Two tube floats lie along the top of an underwater vehicle. Each end of each float needs a bracket that joins it to the deck's end face.

Datum: lower outer corner of that end face; x inboard, z up.

- Deck: 22 mm thick, with M5 threaded inserts at x = 9, 30 and 51, z = 11.
- Float: 76.2 mm in diameter, axis at x = 40, z = 127. An M6 stud on its axis clamps the bracket between the float and a dome.
- A foam block behind the bracket takes a 4.8 mm screw at x = 32, z = 53.
- Nothing may stand outboard of the deck's edge or outside the float's circle at the top.
- Load: people may lift the 17 kg vehicle by its floats, so 42 N upward on each bracket.
- Fresh water, with knocks from boats.
- Both sides and both ends are needed: 240 a year.

Everything this bracket joins lies in one plane, so a flat plate does the job without a bend. It has no handed features, and turning it over serves the other side.

I laser-cut it from 1.9 mm stainless 316. The cut edges then need no coating that a knock could break; tumbling dulls them and passivating cleans them.

The top is a full disc of the float's diameter, so the float's end and the dome both bear on it all round. The sides run at a tangent from that disc toward the deck. The foot is 64 mm wide and takes all three M5 screws; a 5.5 mm hole above them takes the foam's screw.

Two windows with 3 mm corners lighten the plate. At the narrowest place about 25 mm of width remains, or 47 mm²: 42 N gives 0.9 MPa. Strength is no issue.

The part in CadQuery (millimetres):

```python
"""Float bracket. x runs outboard from the vehicle's middle and y up; the brief's datum, the deck's lower outer corner, is at (179, 190)."""

from math import acos, atan2, cos, hypot, sin
import cadquery as cq

INSIDE = 179
DECK_Z = 190
DECK_T = 22
DECK_MID = DECK_Z + DECK_T / 2
STEEL_SHEET = 1.9
FLOAT_D = 76.2
FLOAT_X = 139
FLOAT_Z = 317
BRACKET_IN, BRACKET_KNEE, BRACKET_SCREWS, BLOCK_SCREW = 115, 251, (128, 149, 170), (147, 243)
CLEAR = {2: 2.4, 2.5: 2.9, 3: 3.4, 4: 4.5, 5: 5.5, 6: 6.6, 8: 8.4}


def window(*corners, radius=3):
    return cq.Workplane("XY").polyline(corners).close().extrude(STEEL_SHEET).edges("|Z").fillet(radius)


r = FLOAT_D / 2


def touch(x, z, side):
    dx, dz = x - FLOAT_X, z - FLOAT_Z
    angle = atan2(dz, dx) + side * acos(r / hypot(dx, dz))
    return FLOAT_X + r * cos(angle), FLOAT_Z + r * sin(angle)


inner, outer = touch(BRACKET_IN, BRACKET_KNEE, -1), touch(INSIDE, DECK_Z, 1)
bracket = (
    cq.Workplane("XY")
    .moveTo(*inner)
    .lineTo(BRACKET_IN, BRACKET_KNEE)
    .lineTo(BRACKET_IN, DECK_Z)
    .lineTo(INSIDE, DECK_Z)
    .lineTo(*outer)
    .threePointArc((FLOAT_X, FLOAT_Z + r), inner)
    .close()
    .extrude(STEEL_SHEET)
    .edges("|Z")
    .edges("<Y")
    .fillet(2)
    .cut(window((129, 212), (165, 212), (165, 233), (129, 233)))
    .cut(window((128, 252), (165, 252), (165, 277), (121, 277)))
)
bracket = (
    bracket.faces(">Z")
    .workplane(origin=(0, 0, 0))
    .pushPoints([BLOCK_SCREW, *((x, DECK_MID) for x in BRACKET_SCREWS)])
    .hole(CLEAR[5])
)
bracket = (
    bracket.faces(">Z")
    .workplane(origin=(0, 0, 0))
    .pushPoints([(FLOAT_X, FLOAT_Z)])
    .hole(CLEAR[6])
)

result = bracket
```
